A plate gripper hangs on a column that slides up and down through a carriage. I need the piece that ties the column's top together. Origin is the column's axis, at the top of its rods:
- two 8 mm rods at x = ±19.5, y = 0, ends tapped M4
- a 10 x 6 mm toothed bar at x = 0, y = 27, end tapped M3
- one cable down the middle, through a rubber grommet for a 12 mm hole
- one cable at x = -20, y = 20, through a rubber sleeve for a 6 mm hole, 10 mm long.

It's also the lower end stop. Its underside lands on the carriage with up to 95 N, from drive and weight together, and must be flat with no rubber or cable in the way. At that point it sits between two beam flanges 70 mm apart. One per machine, 300 a year.

The cap keeps two rods and a rack parallel and takes the landing, so it is a milled 6061 plate, 52 x 54 mm with 3 mm corners. At 52 mm wide it has 9 mm to spare on each side between the flanges.

I make it 10 mm thick to match the rubber sleeve, which then ends flush with the underside. The central grommet is pushed in from above and grips only the upper part of its hole. The stop face stays bare metal.

Clearance holes of 4.5 mm over the rods and 3.4 mm over the rack let all three be drawn up square to the same face. With M4 x 16 and M3 x 16 screws, 6 mm of thread engages in each. The landing load passes from the rack and rods through their screws and the plate into the carriage, close by, so bending is slight.

CAD program (build123d, mm):

```python
"""Column cap."""

from build123d import *

RIGHT = Vector(1, 0, 0)
UP = Vector(0, 0, 1)
DOWN = -UP
SIDES, CUT, ORIGIN = (-1, 1), Mode.SUBTRACT, (0, 0, 0)
CLEAR = {2: 2.4, 2.5: 2.9, 3: 3.4, 4: 4.5, 5: 5.5}
GROMMET_D = 12
SMALL_GROMMET_D = 6
RACK_T = 6
PLAY = 0.1
GROOVE = RACK_T + PLAY
CARRIAGE_HALF = 30
COLUMN_X = 19.5
COLUMN_T = 10
COLUMN_RACK_Y = CARRIAGE_HALF - GROOVE / 2
JAW_LEAD = (-20, 20)


def aim(point, normal, x_dir=None):
    return Plane(origin=point, x_dir=x_dir, z_dir=normal).location


def pair(centre, offset):
    return [Vector(centre) + Vector(offset) * s for s in SIDES]


def prism(plane, outline, amount, radius=0, mode=Mode.ADD):
    with BuildSketch(plane) as sketch:
        Polygon(*outline, align=None)
        if radius:
            fillet(sketch.vertices(), radius)
    extrude(sketch.sketch, amount, dir=plane.z_dir, mode=mode)


def corners(us, vs):
    return [(us[0], vs[0]), (us[1], vs[0]), (us[1], vs[1]), (us[0], vs[1])]


def drill(d, depth, normal, points):
    with Locations(*[aim(p, normal) for p in points]):
        Cylinder(d / 2, depth, align=(Align.CENTER, Align.CENTER, Align.MAX), mode=CUT)


with BuildPart() as p:
    prism(Plane.XY, corners((-26, 26), (-18, 36)), COLUMN_T, 3)
    drill(CLEAR[4], COLUMN_T, DOWN, pair(ORIGIN, RIGHT * COLUMN_X))
    drill(CLEAR[3], COLUMN_T, DOWN, [(0, COLUMN_RACK_Y, 0)])
    drill(GROMMET_D, COLUMN_T, DOWN, [ORIGIN])
    drill(SMALL_GROMMET_D, COLUMN_T, DOWN, [(*JAW_LEAD, 0)])

result = p.part
```
